- Job: on command, leaves the nose of a 600 m underwater vehicle and carries a 10 m, 4 mm recovery cord to the surface. 12 a year.
- Datum: x runs aft from the nose tip, z outward from the hull's axis.
- Well: flat floor at z = 60, straight walls from x = 8 to 138. It is 106 wide at the rear, from y = -57 to +49, and narrows forward to about 41.
- Skin to match, revolved about the hull's axis: an arc of radius 122 centred at x = 124.9, z = 39.9; aft of that a cylinder of radius 161.9.
- Stem that the latch holds: 12 diameter, at x = 76, from z = 28 to 130.
- Ejector spring round the stem: 18.5 outside, 44 long when loaded, 13 N, standing on the floor.
- The cord comes up through the floor at x = 34 and ends on a 5 x 35 clevis pin.
- Sea pressure: 6 MPa.

The float must still lift after hours at 6 MPa, so it is cut from syntactic foam, which doesn't crush at that depth. About 0.75 litre at 0.385 g/cm³ lifts 0.48 kg, less some 0.09 kg for stem and pin.

It is milled from a block: underside and walls first, then the crown with a ball mill. The crown follows the nose's skin, so the closed nose is smooth. In plan it runs from x = 14 to 132, from 34 wide at the front to 94. That leaves 6 mm at the ends and 2 to 10 mm at the sides, so it can tilt a little without jamming.

A 20 mm pocket, 44 deep, houses the loaded spring, which holds the underside 0.5 mm off the floor, as far as the latch's play lets it rise. Above the pocket the stem is glued into the last 26 mm of a 12.1 mm hole. The cord enters a 14 mm hole, and its pin goes in square to the slanting flank.

The part in CadQuery (millimetres):

```python
"""Float."""

import math
import cadquery as cq

HULL_D = 323.85
R = HULL_D / 2
NOSE_JOINT = 200
NECK_END = 30.5
NOSE_CROWN = 400
NOSE_KNUCKLE = 122
NOSE_END = NOSE_JOINT - NECK_END
FLOAT_FLOOR = 60
FLOAT_FORE, FLOAT_AFT, FLOAT_NARROW, FLOAT_WIDE, FLOAT_FLARE, FLOAT_CORNER = 14, 132, 17, 47, 75, 8
STEM_X = 76
STEM_HOLE_D = 12.1
STEM_TOP = 130
EJECTOR_L = 44
EJECTOR_POCKET_D = 20
TETHER_D, TETHER_X, TETHER_HOLE_D, TETHER_PIN_Z, TETHER_PIN = 4, 34, 14, 88, (5, 35, 8, 2)  # the pin through the tether's eye: diameter, length, head


def bore(plane, d, depth, above=0):
    """A round cutter that starts above the plane and goes down into it."""
    return cq.Workplane(plane).workplane(offset=above).circle(d / 2).extrude(-(depth + above))


KNUCKLE_X = NOSE_CROWN - math.sqrt((NOSE_CROWN - NOSE_KNUCKLE) ** 2 - (R - NOSE_KNUCKLE) ** 2)
FLOAT_SLANT = math.atan2(FLOAT_WIDE - FLOAT_NARROW, FLOAT_FLARE - FLOAT_FORE)
FLOAT_FLANK = FLOAT_NARROW * math.cos(FLOAT_SLANT) + (TETHER_X - FLOAT_FORE) * math.sin(FLOAT_SLANT)
PIN_X, PIN_Y = -math.sin(FLOAT_SLANT), -math.cos(FLOAT_SLANT)
TETHER_PIN_PLACE = cq.Plane(
    origin=(TETHER_X + FLOAT_FLANK * PIN_X, FLOAT_FLANK * PIN_Y, TETHER_PIN_Z),
    xDir=(-PIN_Y, PIN_X, 0),
    normal=(PIN_X, PIN_Y, 0),
)  # its head shows in the wider side gap, at -y
TETHER_HOLE_L = TETHER_PIN_Z + 2 * TETHER_D - FLOAT_FLOOR


def nose_profile():
    """A shallow crown, a wide knuckle and a short cylinder."""
    share = NOSE_CROWN / (NOSE_CROWN - NOSE_KNUCKLE)
    return (
        cq.Workplane("XY")
        .moveTo(0, 0)
        .radiusArc((NOSE_CROWN - (NOSE_CROWN - KNUCKLE_X) * share, (R - NOSE_KNUCKLE) * share), NOSE_CROWN)
        .radiusArc((KNUCKLE_X, R), NOSE_KNUCKLE)
        .lineTo(NOSE_END, R)
        .lineTo(NOSE_END, 0)
        .close()
    )


def float_block():
    half = [(FLOAT_FORE, FLOAT_NARROW), (FLOAT_FLARE, FLOAT_WIDE), (FLOAT_AFT, FLOAT_WIDE)]
    return (
        cq.Workplane("XY", origin=(0, 0, FLOAT_FLOOR))
        .polyline([(x, -y) for x, y in half] + half[::-1])
        .close()
        .extrude(R)
        .edges("|Z")
        .filter(lambda e: abs(e.Center().x - FLOAT_FLARE) < 1)
        .fillet(150)
        .edges("|Z and (<X or >X)")
        .fillet(FLOAT_CORNER)
    )


# the floor, seen from below
STEM_PLACE = cq.Plane(origin=(STEM_X, 0, FLOAT_FLOOR), xDir=(-1, 0, 0), normal=(0, 0, -1))
TETHER_PLACE = cq.Plane(origin=(TETHER_X, 0, FLOAT_FLOOR), xDir=(-1, 0, 0), normal=(0, 0, -1))

cap = (
    nose_profile()
    .revolve(360, (0, 0, 0), (1, 0, 0))
    .intersect(float_block())
    .cut(bore(STEM_PLACE, STEM_HOLE_D, STEM_TOP - FLOAT_FLOOR))
    .cut(bore(STEM_PLACE, EJECTOR_POCKET_D, EJECTOR_L))
    .cut(bore(TETHER_PLACE, TETHER_HOLE_D, TETHER_HOLE_L))
    .cut(bore(TETHER_PIN_PLACE, TETHER_PIN[0] + 0.1, TETHER_PIN[1] + 1, 1))
)

result = cap
```
